- Joins a slender pickup bar to the stem of a collision sensor on a robot's wrist.
- Datum: wrist axis and the stem's lower face, z = 0, with z downward.
- Stem: 38 mm across, centring bore 12 mm and at least 1.6 mm deep, four M4 threads 8 mm deep on a 29 mm circle, the first 40° from +x, anticlockwise as seen from above.
- Bar: 10 mm wide, runs out along -x from x = -4, and picks with its tip at x = -151. Its top lies at z = 8.5. Two M3 x 16 screws come up through it at x = -8 and -15 and stand 7.8 mm out of its top.
- The bar must keep its direction when the wrist spins up to 720°/s in 0.15 s, and after a crash has tripped the sensor.
- The bar weighs 50 g and picks parts of 2 g.
- Need: 300 a year. Mass hangs on the wrist, so keep it low.

Loads are tiny with a 50 g bar; what counts is that the bar keeps its direction. Two screws alone would hold it by friction, so I sink the bar 4 mm into a slot. Its sides are there to stop the bar from turning, and so it must fit closely: 0.1 mm of play over the 12.3 mm where they guide the bar would let a crash turn it 0.5° either way, which is 1.1 mm at the tip. The slot is therefore drawn 10.01 mm wide, and must measure between 10.00 and 10.02 mm after anodising. I ask the bar's designer to have its sides milled to between 9.98 and 10.00 mm where they lie in the slot; that leaves at most 0.04 mm of play, which is 0.2°, or 0.5 mm at the tip.

The hub is a disc, 38 mm across like the stem and 12.5 mm thick. Above the slot 8.5 mm remains, which gives the bar's M3 screws 7.8 mm of thread. A pilot 1.5 mm high centres it in the stem's 12 mm bore.

Four M4 screws pass straight through beside the slot, with their heads on the underside. They reach 7.5 mm into the stem if they are 20 mm long.

The body is round, so it is turned from 6061 bar. Slot and holes are then milled from the underside, and the piece is anodised. The slot runs from the rim to the middle only, which leaves the other half solid.

The part in CadQuery (millimetres):

```python
"""Tool hub. Here z = 0 is its underside and z points up; the stem's lower face, the brief's datum, is at z = 12.5."""

import cadquery as cq

LEAD_IN = 0.4
CLEARANCE = {2.5: 2.9, 3: 3.4, 4: 4.5, 5: 5.5, 6: 6.6, 8: 9}
HUB_R = 19
HUB_H = 12.5
HUB_SCREW_R = 14.5
BAR_W = 10
BAR_SUNK = 4
BAR_SCREW_X = (-8, -15)

FIT = 0.04  # play of a pilot, taken off its diameter


def spigot(radius, z, height):
    """Corners of a pilot that stands on a face at z, from its top outward."""
    r = radius - FIT / 2
    return [(r - LEAD_IN, z + height), (r, z + height - LEAD_IN), (r, z)]


def rim(radius, z):
    return [(radius - LEAD_IN, z), (radius, z - LEAD_IN), (radius, LEAD_IN), (radius - LEAD_IN, 0)]


STEM_PILOT_R = 6
PILOT = 1.5
HUB_OUTSIDE = spigot(STEM_PILOT_R, HUB_H, PILOT) + rim(HUB_R, HUB_H)

hub_slot = (
    cq.Workplane("XY")
    .box(HUB_R + 8, BAR_W + 0.01, BAR_SUNK, centered=(False, True, False))  # keeps the bar's direction: 10.00 to 10.02 wide after anodising
    .translate((-HUB_R - 8, 0, 0))
    .edges("|Z")
    .fillet(3.5)
)

hub = (
    cq.Workplane("XZ")
    .polyline([(0, HUB_H + PILOT), *HUB_OUTSIDE, (0, 0)])
    .close()
    .revolve(360, (0, 0), (0, 1))
    .cut(hub_slot)
)
hub = (
    hub.copyWorkplane(cq.Workplane("XY"))
    .polarArray(HUB_SCREW_R, 40, 360, 4)
    .circle(CLEARANCE[4] / 2)
    .cutBlind(HUB_H)
)
hub = (
    hub.copyWorkplane(cq.Workplane("XY", origin=(0, 0, BAR_SUNK)))
    .pushPoints([(x, 0) for x in BAR_SCREW_X])
    .circle(3 / 2)
    .cutBlind(HUB_H - BAR_SUNK)
)

result = hub
```
